Landing legs spread when a drone touches down. This part ties a left leg to a right one, near the ground, and also carries one end of the pump's mounting. Measure from its middle.

- At each leg a socket bored 10.3 mm takes its end. An M3 bolt passes level through socket and part at ±212.3 mm. The socket's floor lies 9 mm beyond the bolt.
- Pump mounting: two slit clamps, bored 10.3 mm and 12 mm wide, grip near ±36 mm; the pump's rails set the exact places.
- Loads in a hard landing: 110 N of pull, and 6 N downward at each clamp.
- Crews must be able to replace it in the field.
- Spray, rinsing, knocks from stubble.
- 200 a year.

Everything here can be done by a straight tube with two holes, which is also the cheapest spare to keep. It is sawn from 10 x 1 mm tube, 442 mm long, and anodised. Each end stops 0.3 mm short of its socket's floor, so the bolts and not the floors set its place.

The loads are small. At the bolt holes 21.5 mm² remain, and 110 N gives 5 MPa; the bolt bears on the two walls with 18 MPa. The pump's clamps bend the tube by 6 N x 176 mm = 1.1 N m, or 18 MPa. The thin wall is more at risk from dents than from these loads, and that is the case for 7075-T6 over a softer alloy.

The 3.4 mm holes go straight across. The surface between them stays plain, so the pump's clamps can grip anywhere.

CAD program (CadQuery, mm):

```python
"""Crossbar."""

import math
import cadquery as cq

M3_CLEAR = 3.4
SKID_X = 248
SLEEVE_OD = 22
SKID_Z = SLEEVE_OD / 2
SPLAY = 9
BAR_D = 10
BAR_WALL = 1
BAR_Z = 166
BAR_L = 442
CROSS_SCREW_X = 11
CROSS_Z = BAR_Z + CROSS_SCREW_X * math.sin(math.radians(SPLAY))


def leg_x(z):
    """How far out a leg's axis lies at that height."""
    return SKID_X - (z - SKID_Z) * math.tan(math.radians(SPLAY))


BAR_BOLT_X = leg_x(CROSS_Z) - CROSS_SCREW_X * math.cos(math.radians(SPLAY))


def straight_tube(d, wall, length):
    return (
        cq.Workplane("YZ")
        .circle(d / 2)
        .circle(d / 2 - wall)
        .extrude(length / 2, both=True)
    )


bolt_holes = (
    cq.Workplane("XZ")
    .pushPoints([(-BAR_BOLT_X, 0), (BAR_BOLT_X, 0)])
    .circle(M3_CLEAR / 2)
    .extrude(BAR_D, both=True)
)

result = straight_tube(BAR_D, BAR_WALL, BAR_L).cut(bolt_holes)
```
